- Fixed lower member of a height-adjustable floor stand for a robot arm. Datum: the top of the foot plate it stands on.
- A square post, 92 mm clear inside, slides over it, with a 2 mm packing strip at one wall. The post's lower end stands at 273 mm, or 40, 80 or 120 mm higher.
- M8 bolts join the two through opposite walls, 18 mm each side of centre. In the lowest setting they are at 306.5 and 426.5 mm. The inside can't be reached with a spanner.
- Two M8 screws of the same spacing, at 266.5 mm in the lowest setting, catch the post from below.
- A clamping lever bears on one wall at 533 mm, and rises with the post.
- Top limit: 773 mm.
- Load: 330 N m peak in bending or twist. At 247 N m its bending may lower the arm's tip, 1.3 m out, by 0.5 mm at most.
- 1,500 a year.

Stiffness governs here. A 90 mm square tube with an 8 mm wall has a second moment of area of about 2.66 million mm⁴. At 247 N m it tilts by 247,000 × 680 / (210,000 × 2.66 million) = 0.30 mrad, or 0.4 mm at 1.3 m. Stress at 330 N m stays under 7 MPa even across the bolt holes, so plain S235 will do.

The width follows from the post: 92 mm less the 2 mm packing.

No spanner reaches inside, so the wall itself is tapped. Its 8 mm gives an M8 thread one full diameter.

Eight rows of holes, 40 mm apart from 266.5 to 546.5 mm, serve bolts and stop screws at all four heights. That makes 32 holes in two opposite walls.

The column is 680 mm long, because the lever bears at 653 mm in the highest setting. It is sawn from stock tube, drilled and tapped, then welded to the foot and coated.

The model, in OpenSCAD:

```openscad
// Stand column. z = 0 is the floor, 12 mm below the top of the foot plate, from which the brief measures.

$fn = 96;
eps = 0.01;

CAP_HEAD_8 = 13;  // ISO 4762: head
STAND_H = 800;
TOP_T = 15;
STAND_POST_L = 500;
COLUMN_W = 90;
COLUMN_WALL = 8;
COLUMN_CORNER = 16;
COLUMN_L = 680;
FOOT_T = 12;
HEIGHT_BOLT_Y = 18;
HEIGHT_STEP = 40;
HEIGHT_STEPS = 8;
STOP_Z = STAND_H - TOP_T - STAND_POST_L - CAP_HEAD_8 / 2;  // the post stands on the heads of two stop screws
HEIGHT_HOLES = [for (k = [0 : HEIGHT_STEPS - 1]) STOP_Z + k * HEIGHT_STEP];

module rounded_square(width, corner) {
    offset(r = corner)
        square(width - 2 * corner, center = true);
}

// In two opposite walls, which take the arm's twist in their own planes.
module height_holes(width, levels, d) {
    for (z = levels, side = [-1, 1])
        translate([0, side * HEIGHT_BOLT_Y, z])
            rotate([0, 90, 0])
                cylinder(d = d, h = width + 2 * eps, center = true);
}

module square_tube(width, wall, corner, start, length, levels, hole) {
    difference() {
        translate([0, 0, start])
            linear_extrude(height = length)
                difference() {
                    rounded_square(width, corner);
                    rounded_square(width - 2 * wall, corner - wall);
                }
        height_holes(width, levels, hole);
    }
}

square_tube(COLUMN_W, COLUMN_WALL, COLUMN_CORNER, FOOT_T, COLUMN_L, HEIGHT_HOLES, 8);
```
